A server power supply slides into a metal bay. For radio noise its case must touch the bay's left wall at several points, whatever the gap between them from 0 to 1 mm.
- The case wall is galvanised steel, 0.8 mm thick, and has three windows, 16.7 long and 3.8 high, at 7 mm pitch. Datum: the windows' rear edge and the wall's inner face.
- The module goes in with the windows' rear edges leading, and comes out the other way. Neither may snag.
- Inside, an insulating film lies 0.4 mm from the wall, from behind the windows to 10.5 mm in front of the datum. Further forward the space is free.
- Contact force no more than 4 N at each window, so that the module slides easily.
- Dry air, warm from electronics; many insertions.
- 200,000 sets a year.

One piece with three fingers serves all the windows. It is hard 301 stainless strip, 0.3 mm thick, which fits in the 0.4 mm behind the wall, and is stamped in a progressive die. The root is a flat plate that is welded to the wall's inside behind the windows.

Each finger is 3 mm wide and rises forwards at 10° over 12 mm, so the bay's edge meets a gentle ramp. It stands about 1.25 mm out of the wall, enough for the 1 mm gap. The gaps between the fingers run 2 mm behind the bend, and the bay's push lifts the strip off the wall there, so each finger bends over 14 mm. Pressed flat, it pushes with about 3 × 193,000 × 0.00675 × 1.25 / 14³ = 1.8 N. The stress at its root is then 1.8 × 14 / 0.045 = 560 MPa, which calls for hard strip.

The tip turns back into the window at 28°, so it doesn't catch on the way out. When the finger is flat the tip points inwards, ahead of the film. Bends have a 1.35 mm inside radius, 4.5 thicknesses, because hard strip cracks in tighter ones.

CAD program (FreeCAD, mm):

```python
"""Earthing spring. Three fingers that stand 1.25 out of the left wall until the bay presses them in.

The origin is on the wall's inner face, 0.5 in front of the windows' rear edge and 11 below the middle of the lowest finger;
x points into the case, y to the rear and z up.
"""

from math import cos, radians, sin, tan

import FreeCAD as App
import Part
from FreeCAD import Vector

SPRING_ZS = (11, 18, 25)
SPRING_T = 0.3
SPRING_W = 3
SPRING_L = 12
SPRING_RAMP = 10
SPRING_TIP, SPRING_RETURN = 3.2, 28  # the tips turn back into the wall
BEND = 1.5  # radius of the bends at mid-thickness

mid, low, high = SPRING_T / 2, SPRING_ZS[0] - SPRING_W / 2, SPRING_ZS[-1] + SPRING_W / 2
crest = mid - SPRING_L * tan(radians(SPRING_RAMP))


def skin(x, y, before, after, side):
    """The strip's corner beside a point of its middle line, between runs that lean by two angles; side is 1 or -1."""
    lean, half = radians(before + after) / 2, radians(after - before) / 2
    reach = side * mid / cos(half)
    return Vector(x + reach * cos(lean), y - reach * sin(lean), low)


middle = [
    (mid, 7, 0, 0),
    (mid, 0, 0, SPRING_RAMP),
    (crest, -SPRING_L, SPRING_RAMP, -SPRING_RETURN),
    (crest + SPRING_TIP * tan(radians(SPRING_RETURN)), -SPRING_L - SPRING_TIP, -SPRING_RETURN, -SPRING_RETURN),
]
right = [skin(*p, 1) for p in middle]
left = [skin(*p, -1) for p in middle]

outline = Part.makePolygon(right + left[::-1] + right[:1])
spring = Part.Face(outline).extrude(Vector(0, 0, high - low))
for corner, radius in (
    (right[1], BEND + mid),
    (left[1], BEND - mid),
    (right[2], BEND - mid),
    (left[2], BEND + mid),
):
    centre = corner + Vector(0, 0, (high - low) / 2)
    edge = min(spring.Edges, key=lambda e: e.CenterOfMass.distanceToPoint(centre))
    spring = spring.makeFillet(radius, [edge])

# the gaps between the fingers
gaps = []
for z0, z1 in zip(SPRING_ZS, SPRING_ZS[1:]):
    gap = Part.makeBox(
        2 * SPRING_L,
        2 * SPRING_L + 2,
        z1 - z0 - SPRING_W,
        Vector(-SPRING_L, -2 * SPRING_L, z0 + SPRING_W / 2),
    )
    gaps.append(gap.makeFillet(1, [e for e in gap.Edges if e.BoundBox.XLength > SPRING_L]))

result = spring.cut(gaps)
Part.show(result)
```
